A wafer robot's upper arm sits 43 mm above the reducer that turns it, and a hub must bridge that height inside a fixed pulley, whose 56 mm bore surrounds it from 5 to 30 mm above the reducer's output face. At height 0 the reducer has a pilot 18.96 mm in diameter and 4 mm high and four M5 threads, 10 mm deep, on a 40 mm circle; at 43 mm the arm rests on the hub, with a centring spigot of 18.9 mm that hangs 2 mm down and four M5 screws on a 40 mm circle, turned 45° from the reducer's, which reach 10.5 mm down. An air hose of 3 mm comes up through the reducer's middle and has to leave sideways into the arm above the pulley; the drive gives up to 34 N m, the stretched arm, 4 kg with its centre 300 mm out, adds a tilt of 12 N m, and yearly demand is 20.

The pulley's bore sets the outside: 54 mm leaves 1 mm all round. Within that, the hub is a turned cylinder of 6061-T6, 43 mm long. One 19 mm bore centres it on the reducer's pilot, takes the arm's spigot at the top and carries the hose between them.

Both sets of screws share the same 40 mm circle, so they alternate at 45°. The lower four stand in wells of 9.5 mm with 12 mm of metal under their heads. Ordinary M5 × 20 screws then reach 8 mm into the reducer and are driven from above before the arm goes on. The upper four threads lie between the wells, with about 8 mm of metal to each.

A slot 10 mm wide and 10 mm deep in the top lets the hose out. It begins at 33 mm, 3 mm above the fixed pulley, and leaves 8 mm under the arm's spigot.

At about 4.9 kN a screw, each joint holds 4 × 4900 × 0.15 × 0.02 = 59 N m by friction, against 34 N m.

The part in OpenSCAD (millimetres):

```openscad
// Shoulder hub. z counts from the floor: the reducer's output face, height 0 of the brief, lies at 785.

$fn = 180;
eps = 0.01;

// M5 thread
M5 = 5;
M5_PITCH = 0.8;
M5_CLEAR = 5.5;
M5_HEAD = 8.5;

LEAD_IN = 0.5;  // chamfer on the edges of bore and outside
REACH_Z = 765;
GEAR_OUT = 20;
GEAR_OUT_GRIP = 12;  // metal under the lower screws' heads
GEAR_PILOT = 19;
UPPER_Z = 836;
LINK_FLOOR = 8;
HUB_SCREW_LENGTH = 14;
HUB_SCREW_GRIP = 3.5;
SCREW_CIRCLE = 40;
HUB_D = 54;
HOSE_WIDTH = 10;
HOSE_DEPTH = 10;

low = REACH_Z + GEAR_OUT;
top = UPPER_Z - LINK_FLOOR;

module circle_of(count, diameter, start = 45) {
    for (k = [0 : count - 1])
        rotate([0, 0, start + 360 * k / count])
            translate([diameter / 2, 0, 0])
                children();
}

// Ring about z with all four edges chamfered
module ring(r_in, r_out, z0, z1, c) {
    rotate_extrude()
        polygon([
            [r_in + c, z0], [r_out - c, z0],
            [r_out, z0 + c], [r_out, z1 - c],
            [r_out - c, z1], [r_in + c, z1],
            [r_in, z1 - c], [r_in, z0 + c]
        ]);
}

// Clearance hole up from the low face, with room for the head above it
module clearance_hole() {
    translate([0, 0, low - eps])
        cylinder(d = M5_CLEAR, h = GEAR_OUT_GRIP + 2 * eps);
    translate([0, 0, low + GEAR_OUT_GRIP])
        cylinder(d = M5_HEAD + 1, h = top - low);
}

// Blind holes are tapped 1.5 pitches past the tip and drilled 2 further.
module tapped_hole() {
    depth = HUB_SCREW_LENGTH - HUB_SCREW_GRIP + 1.5 * M5_PITCH;
    drilled = depth + 2 * M5_PITCH;
    translate([0, 0, top - depth])
        cylinder(d = M5, h = depth + eps);
    translate([0, 0, top - drilled])
        cylinder(d = M5 - M5_PITCH, h = drilled + eps);
}

module hub() {
    difference() {
        ring(GEAR_PILOT / 2, HUB_D / 2, low, top, LEAD_IN);

        // the hand's hose passes into the arm
        translate([0, -HOSE_WIDTH / 2, top - HOSE_DEPTH])
            cube([HUB_D / 2 + 1, HOSE_WIDTH, HOSE_DEPTH + 1]);

        circle_of(4, SCREW_CIRCLE, 0) clearance_hole();
        circle_of(4, SCREW_CIRCLE) tapped_hole();
    }
}

hub();
```
